- Face, sides and neck of a toy robot's head; eyes are printed on its front.
- Datum: neck axis at the neck's bearing face, x across, y up; z = 0 is the outer rim of the rear lid, and the axis is at z = 10.75.
- Torso below: socket 11.4 mm across and 1.0 deep, land 16 across, with a magnet 1.2 behind the socket's floor.
- Lid, in ABS: joint at z = 2.5; pins 2.5 across and 3 long at (±18, 19). Edge: arcs of 8.5 at (±21, 8.7), 10.5 at (±21.5, 23) and 3 at (±11, 32), with hollows of 20 at (±50, 10.5) and 11 at (0, 42).
- Magnet disc 10 x 5, centred on the neck axis and loaded from the lid's side. The lid stops it at z = 5.6.
- Lifts the whole figure, up to 1.5 N. 110 N on the crown; 1 kg from 100 mm.
- Volume: 100,000 a year.

Putting the joint near the back leaves the face and sides in one piece, so I make a deep injection moulded ABS cup with 1.5 mm walls and 1 degree of draft. The neck points across that pull, and a slide in the mould forms its pad, 15 mm across, and its spigot, 11 mm across and 0.8 high.

The spigot is solid. The disc lies 2.2 mm or a little more behind its tip, in a slot of 10.4 x 5.5 mm, plus a lead-in, that opens toward the lid. A rib at z = 15.9 stops it. With the lid's stop at 5.6 that leaves 10.3 mm for a 10 mm disc, centred on the neck.

The slot's housing rises to the joint with walls 1 mm thick and has its own weld ridge, which closes on the rim's. The disc is therefore shut in even if the rim cracks elsewhere. The face is sunk 0.5 mm inside a 1.5 mm rim, which keeps the printed eyes from rubbing.

CAD program (CadQuery, mm):

```python
"""Head cup."""

import math
import cadquery as cq

WALL = 1.5  # head, arms and feet
RIB = 0.9  # at the tip
WELD_RIB = 1  # at the tip of a rib or sleeve that is welded
DRAFT = 1
RIB_DRAFT = 0.5
ROOT_R = 0.4  # inside corners
LEAD_IN = 0.3
RIDGE_H = 0.4
RIDGE_W = 0.6
RIDGE_SLOPE = 30
RIDGE_AT = 0.8  # from the outside to the middle of the ridge
RING_AT = 0.65  # from a magnet's slot to the middle of the ridge round it
RIDGE_TIP = RIDGE_W - 2 * RIDGE_H * math.tan(math.radians(RIDGE_SLOPE))
RELIEF = 0.2  # keeps the mouths of the pin tubes off the seam
TUBE_BORE = 2.8
HEAD_MAGNET_D = 10  # larger, since its pull has to cross the neck's solid spigot
MAGNET_END_PLAY = 0.3
SEAM_SKIN = 1.2  # the wall over the head's magnet, where the weld runs along it
POCKET_SLOPE = 15  # of its lead-in
PAD_D = 15  # thrust ring
PAD_H = 0.2  # above all else on that side of its block
SPIGOT_D = 11
SPIGOT_H = 0.8
THICK = 21.5
SEAM = 2.5
SEAM_BEVEL = 0.15
EDGE_R = 1
RIM_W = 1.5
PANEL_DEPTH = 0.5
PANEL_SLOPE = 25
CUP_FLOOR = THICK - PANEL_DEPTH - WALL
JAW = (21, 8.5 + PAD_H, 8.5)
CHEEK = (50, 10.5, -20)
TEMPLE = (21.5, 23, 10.5)
BROW = (11, 32, 3)
DIP = (0, 42, -11)
HEAD = [JAW, CHEEK, TEMPLE, BROW, DIP, *[(-x, y, r) for x, y, r in (BROW, TEMPLE, CHEEK, JAW)]]
HEAD_PINS = [(-18, 19), (18, 19)]
SLOT_W = 10.4  # at the seam
SLOT_H = 5.5  # at the seam
SLOT_Y = PAD_H + SEAM_SKIN


def lean(height, angle=DRAFT):
    """How far a drafted wall moves in over its height."""
    return height * math.tan(math.radians(angle))


def outline(circles, inset, z):
    """The arcs and tangents round the circles, drawn in by inset, at height z."""
    normals = []
    for (xa, ya, ra), (xb, yb, rb) in zip(circles, circles[1:] + circles[:1]):
        dx, dy = xb - xa, yb - ya
        angle = math.atan2(dy, dx) - math.acos((ra - rb) / math.hypot(dx, dy))
        normals.append(cq.Vector(math.cos(angle), math.sin(angle), 0))
    arcs = [
        [cq.Vector(x, y, 0) + way * (r - inset) for way in (before, (before + after).normalized(), after)]
        for (x, y, r), before, after in zip(circles, normals[-1:] + normals[:-1], normals)
    ]
    wire = cq.Workplane("XY", origin=(0, 0, z)).moveTo(arcs[-1][2].x, arcs[-1][2].y)
    for start, middle, end in arcs:
        wire = wire.lineTo(start.x, start.y).threePointArc(middle, end)
    return wire.close()


def edges_at(part, z):
    """The edges that lie level at height z."""

    def level(edge):
        box = edge.BoundingBox()
        return z - 0.01 < box.zmin and box.zmax < z + 0.01

    return part.edges().filter(level)


def between(low, high):
    """The solid between two outlines."""
    return cq.Workplane(obj=cq.Solid.makeLoft([low.val(), high.val()], True))


def tube(length):
    """A tube from its mouth at z = 0 up to its root: the socket of a pin."""
    bore, flare = TUBE_BORE / 2, lean(length, RIB_DRAFT)
    return (
        cq.Workplane("XZ")
        .polyline([(bore, LEAD_IN), (bore + LEAD_IN, 0), (bore + RIB, 0), (bore + RIB + flare, length), (bore - flare, length)])
        .close()
        .revolve(360, (0, 0), (0, 1))
    )


def ridge(tip, root, fields):
    """A weld ridge that hangs from a joint face. tip, root: its outer edges; fields: what its tip encloses."""
    return between(tip, root).cut(fields.extrude(RIDGE_H, taper=RIDGE_SLOPE))


def spigot(pad_h):
    """The male joining face: the pad's thrust ring at y = 0, the spigot below it, the pad's root at pad_h."""
    return (
        cq.Workplane("XY", origin=(0, 0, THICK / 2))
        .polyline([
            (0, -SPIGOT_H),
            (SPIGOT_D / 2 - LEAD_IN, -SPIGOT_H),
            (SPIGOT_D / 2, LEAD_IN - SPIGOT_H),
            (SPIGOT_D / 2, 0),
            (PAD_D / 2, 0),
            (PAD_D / 2 + lean(pad_h), pad_h),
            (0, pad_h),
        ])
        .close()
        .revolve(360, (0, 0), (0, 1))
    )


def cup(circles, pins):
    """A deep cup with a sunk panel, a weld ridge on its rim and two pin sockets."""
    part = outline(circles, 0, SEAM).extrude(THICK - SEAM, taper=DRAFT)
    part = part.faces(">Z").edges().fillet(EDGE_R)
    part = part.faces("<Z").edges().chamfer(SEAM_BEVEL)
    panel = lean(THICK - SEAM) + RIM_W
    part = part.cut(
        between(
            outline(circles, panel + lean(PANEL_DEPTH, PANEL_SLOPE), THICK - PANEL_DEPTH),
            outline(circles, panel, THICK),
        )
    )
    part = edges_at(part, THICK - PANEL_DEPTH).fillet(ROOT_R)
    # Inside
    part = part.cut(outline(circles, WALL, SEAM).extrude(CUP_FLOOR - SEAM, taper=DRAFT))
    part = part.union(
        ridge(
            outline(circles, RIDGE_AT - RIDGE_TIP / 2, SEAM - RIDGE_H),
            outline(circles, RIDGE_AT - RIDGE_W / 2, SEAM),
            outline(circles, RIDGE_AT + RIDGE_TIP / 2, SEAM - RIDGE_H),
        )
    )
    pin_socket = tube(CUP_FLOOR - SEAM - RELIEF)
    for x, y in pins:
        part = part.union(pin_socket.translate((x, y, SEAM + RELIEF)))
    return edges_at(part, CUP_FLOOR).fillet(ROOT_R)


def head_slot(margin, low, z):
    """The outline of the head magnet's slot, grown by margin at its sides and top, from y = low, at height z."""
    high = SLOT_Y + SLOT_H + margin
    return cq.Workplane("XY", origin=(0, (low + high) / 2, z)).rect(SLOT_W + 2 * margin, high - low)


stop, rim_ridge = (THICK + HEAD_MAGNET_D + MAGNET_END_PLAY) / 2, PAD_H + RIDGE_AT
part = cup(HEAD, HEAD_PINS)
# Neck pad and spigot
part = part.union(spigot(WALL / 2))
# Housing of the magnet on the bottom wall, as high as the seam, with a ridge that closes on the rim's
flare = lean(CUP_FLOOR - SEAM, RIB_DRAFT)
part = part.union(
    between(
        head_slot(WELD_RIB, SLOT_Y + flare, SEAM),
        head_slot(WELD_RIB + flare, SLOT_Y, CUP_FLOOR),
    )
)
part = part.union(
    ridge(
        head_slot(RING_AT + RIDGE_TIP / 2, rim_ridge - RIDGE_TIP / 2, SEAM - RIDGE_H),
        head_slot(RING_AT + RIDGE_W / 2, rim_ridge - RIDGE_W / 2, SEAM),
        head_slot(RING_AT - RIDGE_TIP / 2, rim_ridge + RIDGE_TIP / 2, SEAM - RIDGE_H),
    )
)
# Its slot, open toward the lid, with a lead-in and a rib that stops the magnet on the neck's axis
part = part.cut(head_slot(0, SLOT_Y, SEAM).extrude(CUP_FLOOR - SEAM, taper=RIB_DRAFT))
part = part.cut(head_slot(LEAD_IN, SLOT_Y, SEAM).extrude(WALL, taper=POCKET_SLOPE))
rib_flare, rib_length = lean(CUP_FLOOR - stop), SLOT_H + RIB / 2
part = part.union(
    between(
        cq.Workplane("XY", origin=(0, SLOT_Y + SLOT_H / 2, stop)).rect(RIB, rib_length - 2 * rib_flare),
        cq.Workplane("XY", origin=(0, SLOT_Y + SLOT_H / 2, CUP_FLOOR)).rect(RIB + 2 * rib_flare, rib_length),
    )
)

result = part
```
